Each side brush of a sweeping robot hangs on a swinging arm with two upright steel cheeks, 80 mm apart inside. This piece ties the cheeks together and takes the pull of the actuator that lifts the arm. Distances are ahead of the arm's pivot axis.
- It lies level between the cheeks, its top 22 mm above the pivot.
- An upright lug, 8 mm thick and 24 mm long, stands on it at 130 mm, 12 mm to one side of the middle.
- If the arm jams, the actuator pulls the lug with 1650 N, of which 1.2 kN is upward.
- The frame's ears reach to 21 mm, and the brush motor's back is at 188 mm.
- Spray, grit and vibration.
- 600 a year.

With cheeks and lug given, a flat rectangle is enough: S235, laser cut and welded along both cheeks, with the lug welded on top.

It is 80 mm wide, to fill the space between the cheeks, and 125 mm long, from 35 to 160 mm ahead of the pivot. That leaves 14 mm to the ears and 28 mm to the motor. The long seams also keep the cheeks from shifting against each other when the brush catches on something.

The jammed lift decides the thickness. 1.2 kN at 28 mm from one cheek and 52 mm from the other bends the plate by 1200 × 28 × 52 / 80 = 22 N·m. Spread over a strip of about 60 mm, a 6 mm plate sees 61 MPa. With 4 mm it would be 137 MPa, before the rearward pull is added. The corners have a radius of only 1 mm.

CAD program (CadQuery, mm):

```python
"""Brush arm web. The arm's pivot axis is at y = -670, z = -16, and ahead is toward -y; x = 0 is midway between the cheeks, and z = 0 is the underside."""

import cadquery as cq

BOX = 80
ARM_WEB_T = 6
ARM_WEB_Y = (-830, -705)

result = (
    cq.Workplane("XY", origin=(0, sum(ARM_WEB_Y) / 2, 0))
    .rect(BOX, ARM_WEB_Y[1] - ARM_WEB_Y[0])
    .extrude(ARM_WEB_T)
    .edges("|Z")
    .fillet(1)
)
```
